A flat latch cam, 78 mm in diameter, must stay put at both ends of its quarter turn, and two of these springs hold it, one on each side. The cam's rim has round notches of 3 mm radius, 1 mm deep. Each spring sits on two fixed pins of 3 mm, 45 mm to the side of the cam's axis and 36 mm apart, between a seat and a cover with 7.3 mm between them. It has to ride on the plain rim between notches, and still press lightly when it is in one. There is no grease, and loose wear dust is unwelcome because the latch belongs to a wafer pod. Yearly need: 10,000.

With pins at both ends, the natural spring is a leaf loaded in the middle. A bent nose of 2.5 mm radius reaches 7.5 mm toward the cam. The notch's bottom is 7 mm away and the plain rim 6 mm, so the nose is pressed back 0.5 mm at rest and 1.5 mm while the cam turns. The eyes are 3.3 mm wide on pins of 3 mm, so the first 0.15 mm only takes up play: the leaf itself bends about 0.35 mm at rest, which still presses lightly, and 1.35 mm on the rim. The sum below keeps the full 1.5 mm, to be safe.

At 1.6 mm thickness, and taken as a straight leaf, that gives 6 x 3,600 x 1.6 x 1.5 / 36² = 40 MPa. PEEK bears this repeatedly, and it slides on the cam without grease.

The leaf gets longer between its ends as the nose is pressed flat. The eyes are therefore oblong, with 0.8 mm of extra length. At 7 mm height the spring is simply trapped by the cover and needs no fasteners. It is injection moulded flat, in a hot tool.

CAD program (build123d, mm):

```python
"""Detent spring. A leaf, free on two pins and shut in between the seat and the cover, whose nose drops into the cam's notches. The origin is on the seat, midway between the pins; the cam's axis is at x = -45"""

from math import radians, sin, tan
from build123d import *

DRAFT, FINE_DRAFT = 1, 0.6
PLAY = 0.3  # between moulded pieces that run
CAM_R = 39
DETENT_X = 45
DETENT_SPAN = 36
DETENT_T = 1.6
DETENT_H = 7
DETENT_PIN_D = 3
NOSE_R, DETENT_DEPTH, DETENT_PRELOAD, DETENT_SPREAD = 2.5, 1, 0.5, 0.8
CUT = Mode.SUBTRACT


def drafted(sketch, start, end, draft=DRAFT, mode=Mode.ADD):
    """Extrudes a sketch from height start to height end, up or down, narrowing as it goes."""
    solids = [Solid.extrude_taper(face, (0, 0, abs(end - start)), draft) for face in sketch.faces()]
    add([Pos(0, 0, start) * (s if end > start else s.mirror(Plane.XY)) for s in solids], mode=mode)


def slot(length, width):
    with BuildSketch(mode=Mode.PRIVATE) as plan:
        SlotOverall(length, width)
    return plan.sketch


bend_r, reach = NOSE_R - DETENT_T / 2, DETENT_X - CAM_R + DETENT_DEPTH + DETENT_PRELOAD
apex = reach - NOSE_R + bend_r / sin(radians(40))
flank = apex * tan(radians(40))
with BuildPart() as detent:
    with BuildSketch():
        with BuildLine():
            FilletPolyline((0, -DETENT_SPAN / 2), (0, -flank), (-apex, 0), (0, flank), (0, DETENT_SPAN / 2), radius=bend_r)
            offset(amount=DETENT_T / 2)
        make_face()
    extrude(amount=DETENT_H, taper=FINE_DRAFT)
    eye, bore = DETENT_PIN_D + 2 * DETENT_T, DETENT_PIN_D + PLAY
    with GridLocations(0, DETENT_SPAN, 1, 2), Locations(Rot(0, 0, 90)):  # oblong eyes let the leaf lengthen as it is pressed flat
        drafted(slot(eye + DETENT_SPREAD, eye), 0, DETENT_H, FINE_DRAFT)
        add(extrude(slot(bore + DETENT_SPREAD, bore), DETENT_H, mode=Mode.PRIVATE), mode=CUT)

result = detent.part
```
